- Round fairing that keeps fingers and grass out of a motor pod's wiring.
- Datum: the pod's vertical axis, at the mid-height of the arm that carries it, in mm.
- Held between two end rings. Their shoulders are at z = 50 and z = −46, and their spigots, 127.3 in diameter, reach 5 inside it.
- A 60 square arm with 3 corner radii enters from one side, centred on z = 0.
- Goes on along the arm's axis from the outer end, over a 57 square core, before the rings are fitted.
- The shoulders' outer diameter is 129.
- Carries no rotor load, only air and handling. It hangs at the end of a long arm, so mass counts.
- Outdoors; 600 a year.

Nothing structural passes through this part, so lightness and a simple cut decide it. Phenolic laminate tube weighs about half as much as aluminium of the same size: about 57 g, which saves some 0.3 kg over six pods.

The inside is 127.6 mm, 0.15 mm a side over the spigots. A 1.2 mm wall brings the outside to 130 mm, just proud of the rings' 129 mm. The tube is sawn 96 mm long to fill the space between the shoulders, and the rings trap it without screws or glue.

One opening, 60.8 mm square, is milled through one side only. It clears the arm by 0.4 mm a side, and lets the sleeve slide on over the core while the far wall stays closed. Above it 19.6 mm of tube remains, and below it 15.6 mm, so both ends are whole hoops where the spigots fit.

The part in FreeCAD (millimetres):

```python
"""Sleeve."""

import FreeCAD as App
import Part
from FreeCAD import Vector

SLEEVE_D, SLEEVE_WALL, SLEEVE_SPAN, SLEEVE_HOLE = 130, 1.2, (-46, 50), (60.8, 3.4)

base = Vector(0, 0, SLEEVE_SPAN[0])
height = SLEEVE_SPAN[1] - SLEEVE_SPAN[0]
outer = Part.makeCylinder(SLEEVE_D / 2, height, base)
inner = Part.makeCylinder(SLEEVE_D / 2 - SLEEVE_WALL, height, base)
sleeve = outer.cut(inner)

# Rounded square window through the -X side
window = Part.makeBox(
    SLEEVE_D, SLEEVE_HOLE[0], SLEEVE_HOLE[0],
    Vector(-SLEEVE_D, -SLEEVE_HOLE[0] / 2, -SLEEVE_HOLE[0] / 2),
)
corners = [e for e in window.Edges if e.BoundBox.XLength > SLEEVE_D / 2]
window = window.makeFillet(SLEEVE_HOLE[1], corners)
sleeve = sleeve.cut(window)

result = sleeve
Part.show(result)
```
